One seal has to close the gap between a 30 mm copper rod and the flat top of a brass cap, against mineral oil at up to 90 °C and 1 bar. Taking the rod's axis and the cap's top face as datum, a brass ring comes down over it with a 45° conical cavity, 61 mm wide at the cap and closing to 30 mm at a height of 15.5 mm, and stops metal to metal on the cap; the gaps left beside the rod are 0.25 mm. The seal is slid down over the rod's M30 x 2 thread, must be replaceable on site, and is needed 3,000 times a year.

The closed cavity is a triangle between rod, cap and cone, so the seal must touch all three sides and still have room to bulge. It is an 11 mm square section. From the point where its bore and lower face would meet, it reaches 14.3 mm toward the cone when free and 11.0 mm when closed, a squeeze of 23%. It fills about 83% of the cavity, so the brass ring can reach its stop.

The bore is 28 mm, 1 mm tight a side, and grips the rod before the cone arrives. Three corners are rounded 5 mm, which also leads it over the thread. The corner facing the cone has 3 mm.

Nitrile rubber stands the hot oil. The ring is compression moulded, with the mould parting on the free outside and on the bore's rounded lead-in, so no flash crosses a sealing band.

CAD program (CadQuery, mm):

```python
"""Ring gasket."""

import cadquery as cq

ROD_D = 30
SEAL_SIDE, SEAL_CREST, SEAL_ROUND, SEAL_PINCH = 11, 3, 5, 1  # drawn free; squeezed 23% between rod, cap and cone, it fills 83%

inner, outer = ROD_D / 2 - SEAL_PINCH, ROD_D / 2 - SEAL_PINCH + SEAL_SIDE

gasket = (
    cq.Workplane("XY")
    .circle(outer)
    .circle(inner)
    .extrude(SEAL_SIDE)
    .faces(">Z")
    .edges(cq.selectors.RadiusNthSelector(-1))
    .fillet(SEAL_CREST)
    .faces(">Z")
    .edges(cq.selectors.RadiusNthSelector(0))
    .fillet(SEAL_ROUND)
    .faces("<Z")
    .edges()
    .fillet(SEAL_ROUND)
)

result = gasket
```
